Needed 2,000 times a year, this wall closes the back of a rack box, lets its cooling air out and holds its sockets against a 50 N tug on any lead. Its outer face is at y 435 from the front; with x from the centreline and z from the underside, it stands on a floor at z 1 between walls at x ±219, over 3 mm pegs at x ±150, y 423, under a lid at z 87 held by an M4 screw at x 0, z 77. It takes 40 mm fans at x ±63, z 23.5 (3 mm screws at x ±79, z 7.5 and x ±47, z 39.5); a 32 x 23 inlet at z 18, screws at x ±20; six port plates, 86 x 16, running toward −x from x 198.5 and −114.5 at z 15.6, 37.8 and 60, with 12.6 wide tongues; and M3 standoffs for their clamps at x 206 and −107, z 26.7 and 48.9.

A tug on a lead bends the panel inward or outward about the floor, so its lower flange is a 20 mm deep foot, 408 mm wide, spot-welded to the floor. Flanges at both sides and the top stiffen the other edges, and the top one gives the lid's foam a flat seat.

Galvanised steel of 1 mm suits the welding and the earth path. With so many repeated holes it goes to the turret punch, then to the brake for its four flanges.

Each fan has a honeycomb grille of 35 hexagons, 5 mm across flats at 6.4 pitch. That leaves 1.4 mm webs and opens 35 x 21.65 = 758 mm², part of it behind the fan's hub. The port slots are 13 mm high for the 12.6 tongues, each with a separate slit for the plate's flange. Fan and inlet screws are countersunk from outside.

The model, in CadQuery:

```python
"""Rear panel."""

import math
import cadquery as cq

T = 1
FLAT_HEAD = 4.6
SUNK_D = 3.2
CLINCH_M3 = 4.2
CLINCH_M4 = 5.4
PEG_HOLE = 3.2
PEG_X = 150
BODY_W, DEPTH = 440, 435
SIDE_X = BODY_W / 2
WALL_H = 86.4
FLANGE = 13  # depth of the side and top flanges
RELIEF = 1.5
FOOT = 20
COVER_SCREW_Z = 77
FAN_X = 63
FAN_P = 32
FAN_Z, INLET_Z = 23.5, 18
VENT_AF, VENT_PITCH, VENT_COLUMNS = 5, 6.4, (4, 5, 6, 5, 6, 5, 4)
INLET_NOSE, INLET_SCREWS = (32, 23, 4), 40  # IEC 60320 C14 flange
SLOT_XS, SLOT_Z, SLOT_PITCH = (198.5, -114.5), 37.8, 22.2  # the flanged ends; the middle slot
PLATE_L = 84
PLATE_H = 16
TONGUE_LAP = 2
SLOT_H = 13
RETAINER_X = 7.5
SLIT_X, SLIT_Z, TIE_HOLE, CORNER_CUT = 186, 78, (-206.5, 19.5), (16, 3.5)
SIDES = (-1, 1)

# (x, z) on the rear face
SLOTS = [(x, SLOT_Z + k * SLOT_PITCH) for x in SLOT_XS for k in (-1, 0, 1)]
RETAINER_SEATS = [(x + RETAINER_X, SLOT_Z + s * SLOT_PITCH / 2) for x in SLOT_XS for s in SIDES]
VENTS = [
    (s * FAN_X + (k - 3) * VENT_PITCH * math.cos(math.radians(30)), FAN_Z + (i - (count - 1) / 2) * VENT_PITCH)
    for s in SIDES
    for k, count in enumerate(VENT_COLUMNS)
    for i in range(count)
]

# (z, x) on the rear face, seen from outside
FAN_SEATS = [(FAN_Z + k * FAN_P / 2, s * (FAN_X - k * FAN_P / 2)) for s in SIDES for k in SIDES]
INLET_SEATS = [(INLET_Z, s * INLET_SCREWS / 2) for s in SIDES]


def block(half_width, y, z, bends, radius):
    """A block between two y and two z, with its bend edges rounded."""
    return (
        cq.Workplane("XY", origin=(0, y[0], z[0]))
        .box(2 * half_width, y[1] - y[0], z[1] - z[0], centered=(True, False, False))
        .edges(bends)
        .fillet(radius)
    )


low = CORNER_CUT[1]

# rear wall with its side flanges
x, y, z = SIDE_X - T, DEPTH - FLANGE, (low, WALL_H - 3)
wall = block(x, (y, DEPTH), z, "|Z and >Y", 2 * T).cut(block(x - T, (y, DEPTH - T), z, "|Z and >Y", T))

# top flange
x = SIDE_X - 4
top = block(x, (y, DEPTH), (low, WALL_H), "|X and >Y and >Z", 2 * T).cut(
    block(x, (y, DEPTH - T), (low, WALL_H - T), "|X and >Y and >Z", T)
)

# welded to the floor
x, y = SIDE_X - CORNER_CUT[0], DEPTH - FOOT
foot = block(x, (y, DEPTH), (T, 2 * low), "|X and >Y and <Z", 2 * T).cut(
    block(x, (y, DEPTH - T), (2 * T, 2 * low), "|X and >Y and <Z", T)
)

inlet = (
    cq.Workplane("XZ", origin=(0, DEPTH, INLET_Z))
    .rect(INLET_NOSE[0] + 0.4, INLET_NOSE[1] + 0.4)
    .extrude(T)
    .edges("|Y")
    .fillet(INLET_NOSE[2])
)

panel = wall.union(top).union(foot).cut(inlet)

panel = (
    panel.copyWorkplane(cq.Workplane("XZ", origin=(0, DEPTH, 0)))
    # honeycomb grilles
    .pushPoints(VENTS)
    .polygon(6, VENT_AF / math.cos(math.radians(30)))
    .cutBlind(T)
    # slit for a plate's flange
    .pushPoints([(x + 0.2, z) for x, z in SLOTS])
    .rect(2 * T + TONGUE_LAP + 0.6, PLATE_H + 0.4)
    .cutBlind(T)
    .pushPoints([(x - PLATE_L + (PLATE_L - 6) / 2, z) for x, z in SLOTS])
    .rect(PLATE_L - 6, SLOT_H)
    .cutBlind(T)
    .pushPoints([(s * SLIT_X, SLIT_Z) for s in SIDES])
    .rect(RELIEF, 8)
    .cutBlind(T)
    .pushPoints([TIE_HOLE])
    .circle(2.5)
    .cutBlind(T)
    .pushPoints([(0, COVER_SCREW_Z)])
    .circle(CLINCH_M4 / 2)
    .cutBlind(T)
    .pushPoints(RETAINER_SEATS)
    .circle(CLINCH_M3 / 2)
    .cutBlind(T)
)

panel = (
    panel.copyWorkplane(cq.Workplane("XY", origin=(0, DEPTH - 12, T)))
    .pushPoints([(s * PEG_X, 0) for s in SIDES])
    .circle(PEG_HOLE / 2)
    .cutBlind(T)
)

panel = (
    panel.copyWorkplane(cq.Workplane("ZX", origin=(0, DEPTH, 0)))
    .pushPoints(FAN_SEATS + INLET_SEATS)
    .cskHole(SUNK_D, FLAT_HEAD, 90, depth=T)
)

result = panel
```
